- Rear half of a two-piece piston in a 12 mm bore. Air at up to 10 bar pushes it forward with 113 N.
- Datum: its front face, which a separate disc meets.
- It sits on a 3 mm stem. An M3 nut behind clamps it with about 670 N, its face 5 mm from the datum.
- Between piston and disc lie a brittle ring magnet, 9 x 6 x 1.5 mm, and round it a slit guide ring, 9.96 mm inside, 11.96 mm outside and 3 mm long. The disc carries the ring's first 0.75 mm.
- Behind sits a seal with a 4.4 mm bore and a hub 2.4 mm high; the nut must pinch it.
- An O-ring, 3 x 1 mm, at the datum end stops air along the stem.
- 1,500 a year.

The magnet must not carry the nut's force. I therefore give the piston a hub, 5.9 mm across and 1.6 mm long, that goes through the 1.5 mm magnet and meets the disc first.

Behind the hub a step 9.96 mm across and 0.75 mm long carries the guide ring's rear edge. With the disc's step it leaves 3.1 mm for the 3 mm ring, so the ring stays free. The flange behind is 11.6 mm across, 0.2 mm off the bore, and the ring touches first. The neck is 4.5 x 2.2 mm: it stretches the seal's bore and leaves 0.2 mm of its hub to pinch.

The O-ring's seat, 4.6 mm across, squeezes the 1 mm cord by a fifth. It thins the hub's end to about 6.3 mm², where 670 + 113 N make 124 MPa; 6061-T6 yields near 275. Hub, ring seat and reamed 3.02 mm hole are turned in one setting, so the stem centres the ring.

The part in build123d (millimetres):

```python
"""Piston. z = 0 is the end of the magnet's hub; the O-ring in it stops the air that passes the nut's thread."""

import math
from build123d import *

BORE = 12
RUN_PLAY = 0.04  # of the guide ring in the bore, on the diameter
EDGE = 0.2
LEAD = 0.3
FLARE = math.tan(math.radians(30))  # slope of the O-ring's lead-in
GROOVE_DEPTH = 0.8
GROOVE_W = 1.3
PISTON_D = BORE - 0.4
PISTON_FLANGE = 1.2
MAGNET_BORE = 6
MAGNET_L = 1.5
PISTON_HUB_D = MAGNET_BORE - 0.1
PISTON_HUB_L = MAGNET_L + 0.1  # the nut clamps the hub, not the magnet
GUIDE_RING_T = 1
GUIDE_RING_L = 3
GUIDE_RING_PLAY = 0.1  # endwise
RING_SEAT_D = BORE - RUN_PLAY - 2 * GUIDE_RING_T
RING_SEAT_L = (GUIDE_RING_L + GUIDE_RING_PLAY - PISTON_HUB_L) / 2  # on piston and disc each
STEM_M = 3
PISTON_BORE = STEM_M + 0.02  # reamed: the stem centres the guide ring
NECK_D = 4.5
NECK_L = 2.2
UP = (Align.CENTER, Align.CENTER, Align.MIN)
DOWN = (Align.CENTER, Align.CENTER, Align.MAX)


def underside(*spots):
    """Places on z = 0 for holes that go up into the piece."""
    return Locations(*[Location((x, y, 0), (180, 0, 0)) for x, y in spots])


def flared_in(d, length=LEAD):
    Cone(d / 2, d / 2 + length * FLARE, length, align=DOWN, mode=Mode.SUBTRACT)


seat = STEM_M + 2 * GROOVE_DEPTH
with BuildPart() as piston:
    Cylinder(PISTON_HUB_D / 2, PISTON_HUB_L, align=UP)
    with Locations((0, 0, PISTON_HUB_L)):
        Cylinder(RING_SEAT_D / 2, RING_SEAT_L, align=UP)
        Cylinder(NECK_D / 2, PISTON_FLANGE + NECK_L, align=UP)
    with Locations((0, 0, PISTON_HUB_L + RING_SEAT_L)):
        Cylinder(PISTON_D / 2, PISTON_FLANGE - RING_SEAT_L, align=UP)
    ends = piston.edges().filter_by(GeomType.CIRCLE).sort_by(Axis.Z)
    chamfer([ends[0], ends[-1]], EDGE / 2)
    with underside((0, 0)):
        CounterBoreHole(PISTON_BORE / 2, seat / 2, GROOVE_W)
        flared_in(seat)

result = piston.part
```
